Two hinges let a show figure's tail bend sideways. Each has a fork on the outer segment and this piece, the eye within the fork, on the inner one. The datum is the upright hinge axis.

- The fork is 44 mm high inside. Its back plate stands 28 mm from the axis.
- An 8 mm pin runs in two bought flanged bushes, one from each end. Their barrels are 12 mm outside and 10 mm long, their flanges 2 mm thick.
- Leave 0.5 to 1.5 mm of end play in the fork.
- The inner segment is square steel tube, 30 mm at one hinge and 25 mm at the other. It slopes, so its end face is up to 30.2 mm high, and it is cut to meet the piece.
- The outer tail hangs on the hinge with about 25 N m.
- About 10 slow swings a minute; 60 a year.

Height follows from the fork: 39 mm of block and two 2 mm flanges make 43, which leaves 1 mm of play in 44. It also leaves about 4 mm above and below the tube's end for a weld.

The block is 30 mm square bar. Its corners sweep a radius of 21.2 mm, so they clear the fork's back by 6.8 mm, and there is 9 mm of steel between the 12 mm bore and each flat. A flat side gives the square tube a full face to weld to; round bar would not.

The bushes sit with their centres 29 mm apart, so 25 N m loads each with 860 N, or 11 MPa on 8 x 10 mm. That suits slow sintered bronze.

S235 bar is sawn, welded to the tube, and only then drilled and reamed, because welding heat would pull a finished bore out of shape.

Both mouths of the bore have a 0.5 mm chamfer, because a bush is pressed in from each end. With the upper mouth alone chamfered, the lower bush would have to start on a sharp edge.

CAD program (CadQuery, mm):

```python
"""Knuckle."""

import cadquery as cq

KNUCKLE = (30, 39)


def hub(side, length, bore):
    """A bored length of square bar, centred on z."""
    return (
        cq.Workplane("XY")
        .box(side, side, length)
        .faces(">Z")
        .workplane()
        .hole(bore)
        .edges("%CIRCLE")
        .chamfer(0.5)  # both mouths: a bush is pressed in from each end
    )


result = hub(*KNUCKLE, 12)
```
